The gripper on each side boom is a 160 mm square tube. It tilts on a wrist pin beside the tube, not through it. I need the plates that join the tube to the pin's boss, one on each flat face.

Datum is the pin's axis, with x along the tube and y across it. The boss is 100 mm in diameter. The tube fills y = 70 to 230 and ends at x = 110, where a plate carrying a rock breaker is welded across. The breaker sits inside the tube, and its hoses enter at x = −140, y = 150 through a 36 mm hole.

The wrist's fork is 200 mm wide inside, and everything must turn within it. The pin carries up to 141 kN. Four plates to a rig, 120 a year.

The fork leaves 20 mm beside each face of the tube. A 16 mm plate uses most of that and runs 4 mm clear.

Round the boss the plate has a 72 mm radius, which leaves a ring about 22 mm wide. Half of 141 kN on the ring's two sides gives 70,500 / (2 × 21.8 × 16) = 101 MPa, easy for S355. The 100.4 mm hole lets the boss slide in before welding.

From the ring the plate widens to 330 mm along the tube, from x = −220 to the breaker's plate at 110. That spreads the pin's load and the breaker's blows over long welds. It overlaps the tube by 15 mm on the near side and 20 mm on the far side, so there is a ledge for a fillet weld along both edges.

A 36 mm hole continues the tube's hose entry; there is a second one at x = 10, where the tube's wall is closed.

CAD program (CadQuery, mm):

```python
"""Breaker cheek."""

import math
import cadquery as cq

WELD_GAP = 0.4  # on the diameter of a hole that a boss is welded into
HEAD_BOSS = 100
GRIP_TUBE = 160
GRIP_Y = 150
GRIP_PLATE = 16
GRIP_NEAR, GRIP_FAR = GRIP_Y - GRIP_TUBE / 2, GRIP_Y + GRIP_TUBE / 2
SIDE_BEAM = (-1090, 110)
BREAKER_PORT = -140


def tangent_point(r, corner, side):
    """The point where a line from the corner touches the circle r about the origin; side is 1 or -1."""
    x, y = corner
    angle = math.atan2(y, x) + side * math.acos(r / math.hypot(x, y))
    return r * math.cos(angle), r * math.sin(angle)


def make_breaker_cheek():
    nose = 72
    right = (SIDE_BEAM[1], GRIP_NEAR - 15)
    left = (-220, GRIP_NEAR - 15)
    return (
        cq.Workplane("XY")
        .moveTo(*tangent_point(nose, right, -1))
        .lineTo(*right)
        .lineTo(SIDE_BEAM[1], GRIP_FAR + 20)
        .lineTo(-220, GRIP_FAR + 20)
        .lineTo(*left)
        .lineTo(*tangent_point(nose, left, 1))
        .threePointArc((0, -nose), tangent_point(nose, right, -1))
        .close()
        .pushPoints([(0, 0)])
        .circle((HEAD_BOSS + WELD_GAP) / 2)
        .pushPoints([(10, GRIP_Y), (BREAKER_PORT, GRIP_Y)])
        .circle(36 / 2)
        .extrude(GRIP_PLATE / 2, both=True)
    )


result = make_breaker_cheek()
```
